Design the body that seals a vacuum lifting cup to float glass, 4 mm and thicker, wet or oily, and lying up to 2 degrees off. It is fixed to an aluminium core, whose levels are given down from its top face: a 118.5 mm rim at 0, a bell with ten 13 mm holes on a 138 mm circle, a 182 mm flange from 28 to 32 mm, and, ending at 32 mm, ten webs every 36 degrees and a ring wall of 92 mm bore and 97 mm outside, which must stay open for air. Within the rim lies a star of ribs, its underside at 14.5 mm; under each of its five tips, in line with every second hole, a slot 15 by 4.2 mm and 5.5 mm deep lies square to the radius, its middle on a 108 mm circle, for the rubber to fill. At 0.6 bar below atmosphere it holds 441 N hanging level with a safety factor of 2, and 216 N along a dry, upright sheet with a factor of 3; the glass may see 15 MPa and touch no metal; allow 240 mm across when gripping and 55 mm of height, for 5,000 a year.

Nitrile resists the oil, and moulding it straight onto the core lets it fill the cells between the webs and lock through the bell's holes. The casting is primed first, so that the rubber bonds to it and no air creeps in between.

Counting on half the theoretical pull, 441 N with a factor of 2 needs 1,766 N, which is a sealed circle of 194 mm. The free lips are therefore 210 mm across.

The lower lip seals. It is 1.9 mm thick, slopes at 44 degrees and stands 8 mm beyond the tread; a 2-degree tilt uses 6.7 mm of that. The upper lip only shields it.

Without support inside the seal, 4 mm glass would see 43 MPa. Ten spokes and three broken ring ribs, 4 mm high, cut the free span to 101 mm and the stress to 12 MPa. The 7 mm gaps in the rings lead air to the centre.

The floor is 3 mm thick under the metal. Its 95 mm hole leaves a strip of the ring wall's end bare, where the mould shuts. A split ring forms the groove between the lips.

CAD program (FreeCAD, mm):

```python
"""Cup. Drawn about its axis, with the free lip's edge at z = 0 and the core's top face at z = 47."""

import FreeCAD as App
import Part
from FreeCAD import Vector
from math import asin, atan2, cos, degrees, radians, sin, tan

CUP_D = 210
HEIGHT = 47  # hub face, rim and collar are level
RIM_D = 118.5
PLATE_DEPTH = 14.5  # from the hub face to the star's underside
HIDDEN_DRAFT = 4
HIDDEN_ROUND = 1.5
FLANGE_D = 182
FLANGE_T = 4
FLANGE_CHAMFER = 0.6
KNEE_D = 160  # where bell and flange meet
BELL_SLOPE = 38
BELL_T = 2.5
BELL_ROUND = 3  # into rim and flange
WEBS = 10  # one over each spoke of the tread
WEB_T = 2  # at the sole
RING_T = 2.5  # at the sole
CELL_DRAFT = 2.5  # of webs and ring wall
CELL_ROUND = 1
SEAT_D = 92  # H8, bored in the ring wall: the rubber mould's spigot shuts here and keeps the port clean
POINTS = 5
KEY_HOLE_D = 12  # at the narrow end of its taper, above the bell; 13 through the bell, one between each two webs
KEY_CIRCLE_D = 138
KEY_DRAFT = 4
TIP_SLOT_R = 54  # one across each tip, where two ribs meet the rim
TIP_SLOT_LENGTH = 15
SLOT_W = 4.2
SLOT_DEPTH = 5.5
SLOT_DRAFT = 8
SLOT_ROUND = 1
COLLAR_D = 136.5
COLLAR_FOOT_D = 143
COLLAR_H = 7.5
SHOULDER_D = 179
BAND_FOOT_D = 180
BAND_H = 7
EDGE_ROUND = 0.8
UPPER_LIP_Z = 12
LIP_EDGE = 1.3  # the upper lip's edge, and the flat on which the lower one lands
LIP_ROUND = 0.5
LOWER_LIP_EDGE = 2.6  # bevelled down to a land
LIP_LAND = 0.8
LIP_SLOPE = 44  # of its sealing face and its back
GROOVE_D = 191  # root of the groove between the lips
GROOVE_ROUND = 0.9
THROAT_ROUND = 3  # sealing face into floor
FLOOR_T = 3  # under the core's sole
FLOOR_HOLE_D = 95
STROKE = 8  # until the tread meets the sheet
TREAD_H = 4
TREAD_RINGS = (53, 69, 85)  # radii of its ring ribs
TREAD_W = 6  # at the root
TREAD_CORNER = 2
TREAD_ROUND = 0.5
TREAD_DRAFT = 5
CHANNEL_W = 7  # air ways across the ring ribs
PLATE_Z = HEIGHT - PLATE_DEPTH
SHOULDER_Z = HEIGHT - COLLAR_H
CEILING_Z = STROKE + TREAD_H
SOLE_Z = CEILING_Z + FLOOR_T
FLANGE_Z = SOLE_Z + FLANGE_T
HEEL_R = CUP_D / 2 - LIP_EDGE
AXIS = Vector(0, 0, 1)


def run(rise, angle):
    """How far a face that leans by angle moves over rise."""
    return rise * tan(radians(angle))


def outline(*corners):
    """The edges of a closed profile in the YZ plane through corners (y, z), or (y, z, radius) where they are rounded."""
    points = [Vector(0, corner[0], corner[1]) for corner in corners]
    bends = []
    for i, corner in enumerate(corners):
        point = points[i]
        if len(corner) == 2:
            bends.append((point,))
            continue
        radius = corner[2]
        back = (points[i - 1] - point).normalize()
        ahead = (points[(i + 1) % len(points)] - point).normalize()
        half = back.getAngle(ahead) / 2
        inward = (back + ahead).normalize()
        bends.append((
            point + back * (radius / tan(half)),
            point + inward * (radius / sin(half) - radius),
            point + ahead * (radius / tan(half)),
        ))
    edges = []
    for i, bend in enumerate(bends):
        if len(bend) == 3:
            edges.append(Part.Arc(*bend).toShape())
        edges.append(Part.LineSegment(bend[-1], bends[(i + 1) % len(bends)][0]).toShape())
    return edges


def turned(*corners):
    """The outline through corners (radius, z), turned about the axis."""
    return Part.Face(Part.Wire(outline(*corners))).revolve(Vector(), AXIS, 360)


def around(shape, count, start_angle=0):
    """Copies of shape, evenly spaced about the axis."""
    return [shape.rotated(Vector(), AXIS, start_angle + i * 360 / count) for i in range(count)]


def walled(plan, section):
    """A solid with flat ends, whose wall carries section all round the plan.

    The plan's edges run counterclockwise without a kink; the section is drawn in YZ, with y outward from the plan.
    """
    walls = []
    for edge in plan:
        first, last = edge.FirstParameter, edge.LastParameter
        start = edge.valueAt(first)
        out = edge.tangentAt(first).cross(AXIS)
        wall = section.rotated(Vector(), AXIS, degrees(atan2(-out.x, out.y))).translated(start)
        if isinstance(edge.Curve, Part.Circle):
            walls.append(wall.revolve(edge.Curve.Center, edge.Curve.Axis, degrees(last - first)))
        else:
            walls.append(wall.extrude(edge.valueAt(last) - start))
    faces = [face for wall in walls for face in wall.Faces]
    heights = [vertex.Z for vertex in section.Vertexes]
    for z in (min(heights), max(heights)):
        rim = [edge for wall in walls for edge in wall.Edges if abs(edge.CenterOfMass.z - z) < 1e-6]
        faces.append(Part.Face(Part.Wire(Part.sortEdges(rim)[0])))
    return Part.Solid(Part.Shell(faces))


def fan(apex, reach, half_angle, z):
    """The corners of a triangle with its tip at x = apex, which opens along the x axis as far as x = reach."""
    half_w = run(reach - apex, half_angle)
    return [Vector(apex, 0, z), Vector(reach, -half_w, z), Vector(reach, half_w, z)]


def bell_z(r):
    """The height of the bell's upper face at radius r."""
    return FLANGE_Z + run(KNEE_D / 2 - r, BELL_SLOPE)


def dish():
    """Rim, bell and flange, solid below and within, the star's room included."""
    rim_r, flange_r = RIM_D / 2, FLANGE_D / 2
    neck_r = rim_r + run(HEIGHT - bell_z(rim_r), HIDDEN_DRAFT)
    return turned(
        # rim and bell
        (0, HEIGHT), (rim_r, HEIGHT), (neck_r, bell_z(neck_r), BELL_ROUND),
        (KNEE_D / 2, FLANGE_Z, BELL_ROUND),
        # flange
        (flange_r - FLANGE_CHAMFER, FLANGE_Z), (flange_r, FLANGE_Z - FLANGE_CHAMFER),
        (flange_r, SOLE_Z + FLANGE_CHAMFER), (flange_r - FLANGE_CHAMFER, SOLE_Z), (0, SOLE_Z),
    )


def slot(length):
    """A cored slot along y, open at z = 0."""
    r = SLOT_W / 2
    end = length / 2 - r
    plan = [
        Part.LineSegment(Vector(r, -end, 0), Vector(r, end, 0)).toShape(),
        Part.Arc(Vector(r, end, 0), Vector(0, end + r, 0), Vector(-r, end, 0)).toShape(),
        Part.LineSegment(Vector(-r, end, 0), Vector(-r, -end, 0)).toShape(),
        Part.Arc(Vector(-r, -end, 0), Vector(0, -end - r, 0), Vector(r, -end, 0)).toShape(),
    ]
    side = Part.LineSegment(Vector(0, 0, 0), Vector(0, -run(SLOT_DEPTH, SLOT_DRAFT), SLOT_DEPTH)).toShape()
    part = walled(plan, Part.Wire([side]))
    return part.makeFillet(SLOT_ROUND, [edge for edge in part.Edges if abs(edge.CenterOfMass.z - SLOT_DEPTH) < 1e-6])


def cell():
    """The room under the bell between two webs, along +x. It runs on below the sole, where its rounds run out."""
    below = 4 * HIDDEN_ROUND
    ring_r, half_angle = SEAT_D / 2 + RING_T, 180 / WEBS
    under_z = bell_z(0) - BELL_T / cos(radians(BELL_SLOPE))  # tip of the bell's inner cone
    low, high = [
        fan((WEB_T / 2 + run(rise, CELL_DRAFT)) / sin(radians(half_angle)), CUP_D / 2, half_angle, SOLE_Z + rise)
        for rise in (-HEIGHT / 2, HEIGHT / 2)
    ]
    sides = [[low[i - 1], low[i], high[i], high[i - 1]] for i in range(3)]
    wedge = Part.Solid(Part.Shell([
        Part.Face(Part.makePolygon(corners + corners[:1])) for corners in [low, high] + sides
    ]))
    part = wedge.common(turned(
        (ring_r - run(below, CELL_DRAFT), SOLE_Z - below), (ring_r + run(PLATE_Z - SOLE_Z, CELL_DRAFT), PLATE_Z, HIDDEN_ROUND),
        (run(under_z - PLATE_Z, 90 - BELL_SLOPE), PLATE_Z, HIDDEN_ROUND),
        (run(under_z - SOLE_Z + below, 90 - BELL_SLOPE), SOLE_Z - below),
    ))
    # the flanks' edges, but for those at the open end
    edges = [
        edge for edge in part.Edges
        if abs(edge.CenterOfMass.y) > 1 and edge.CenterOfMass.z > SOLE_Z - below + 1
    ]
    return part.makeFillet(CELL_ROUND, edges)


def keys():
    """Where the rubber runs into the core: the cells, and a hole into each."""
    rise = PLATE_Z + BELL_T - SOLE_Z
    hole = Part.makeCone(
        KEY_HOLE_D / 2 + run(rise, KEY_DRAFT), KEY_HOLE_D / 2, rise, Vector(KEY_CIRCLE_D / 2, 0, SOLE_Z)
    )
    return around(cell().fuse(hole), WEBS)


def polar(r, angle):
    """The point at radius r and angle."""
    return Vector(r * cos(radians(angle)), r * sin(radians(angle)), 0)


def tread_corner(r, centre_r, angle, side, gap):
    """The round between a straight flank and a ring rib's face at radius r: its start, middle and end.

    The flank runs at a distance of gap beside the ray at angle.
    """
    centre_angle = angle + side * degrees(asin((gap + TREAD_CORNER) / centre_r))
    centre = polar(centre_r, centre_angle)
    on_flank = centre + polar(TREAD_CORNER, angle - side * 90)
    on_ring = polar(r, centre_angle)
    middle = centre + (on_flank + on_ring - centre * 2).normalize() * TREAD_CORNER
    return [on_flank, middle, on_ring]


def tread():
    """One spoke with its three ring ribs: they stop the stroke, and carry the sheet."""
    half_angle = 180 / WEBS
    corners = []
    for r in reversed(TREAD_RINGS):
        for side in (1, -1):
            face_r = r + side * TREAD_W / 2
            at_spoke = tread_corner(face_r, face_r + side * TREAD_CORNER, 0, 1, TREAD_W / 2)
            at_end = tread_corner(face_r, face_r - side * TREAD_CORNER, half_angle, -1, CHANNEL_W / 2)
            if side == 1:
                corners += [at_spoke, at_end[::-1]]
            else:
                corners += [at_end, at_spoke[::-1]]
    corners = corners[1:-1]  # the spoke ends within the outer and the inner rib
    corners += [[Vector(p.x, -p.y, 0) for p in reversed(corner)] for corner in reversed(corners)]
    plan = []
    for i, corner in enumerate(corners):
        start, end = corner[-1], corners[(i + 1) % len(corners)][0]
        plan.append(Part.Arc(*corner).toShape())
        if i % 2:  # along a ring rib
            plan.append(Part.Arc(start, (start + end).normalize() * start.Length, end).toShape())
        else:
            plan.append(Part.LineSegment(start, end).toShape())
    lean = run(TREAD_H, TREAD_DRAFT)
    section = outline(
        (1, CEILING_Z), (0, CEILING_Z, TREAD_ROUND), (-lean, STROKE, TREAD_ROUND), (-lean - 1, STROKE),
    )[1:4]  # root round, flank and edge round
    return walled(plan, Part.Wire(section))


def seal_r(z):
    """The radius of the free lip's sealing face at height z."""
    return HEEL_R - run(z, 90 - LIP_SLOPE)


def cup_form():
    """All that the rubber mould encloses, cup and core together."""
    lip_r, groove_r, hole_r = CUP_D / 2, GROOVE_D / 2, FLOOR_HOLE_D / 2
    part = turned(
        # collar, shoulder and skirt
        (0, HEIGHT), (COLLAR_D / 2, HEIGHT, EDGE_ROUND), (COLLAR_FOOT_D / 2, SHOULDER_Z, LIP_ROUND),
        (SHOULDER_D / 2, SHOULDER_Z, EDGE_ROUND), (BAND_FOOT_D / 2, SHOULDER_Z - BAND_H, EDGE_ROUND),
        # upper lip and groove; the lip's underside is flat, so that the mould's split ring draws out
        (lip_r, UPPER_LIP_Z + LIP_EDGE), (lip_r, UPPER_LIP_Z, LIP_ROUND), (groove_r, UPPER_LIP_Z, GROOVE_ROUND),
        (groove_r, LOWER_LIP_EDGE + run(HEEL_R - groove_r, LIP_SLOPE), GROOVE_ROUND),
        # sealing lip
        (HEEL_R, LOWER_LIP_EDGE), (lip_r, LIP_LAND), (lip_r, 0), (HEEL_R, 0),
        # floor
        (seal_r(CEILING_Z), CEILING_Z, THROAT_ROUND),
        (hole_r, CEILING_Z, EDGE_ROUND), (hole_r - run(FLOOR_T, TREAD_DRAFT), SOLE_Z), (0, SOLE_Z),
    )
    return part.fuse(around(tread(), WEBS, 180 / WEBS))


def make_cup():
    core = dish().cut(keys())
    tip_slot = slot(TIP_SLOT_LENGTH).translated(Vector(TIP_SLOT_R, 0, PLATE_Z))
    cup = cup_form().cut(core)
    return cup.fuse(around(tip_slot, POINTS, 180 / POINTS)).removeSplitter()


result = make_cup()
Part.show(result)
```
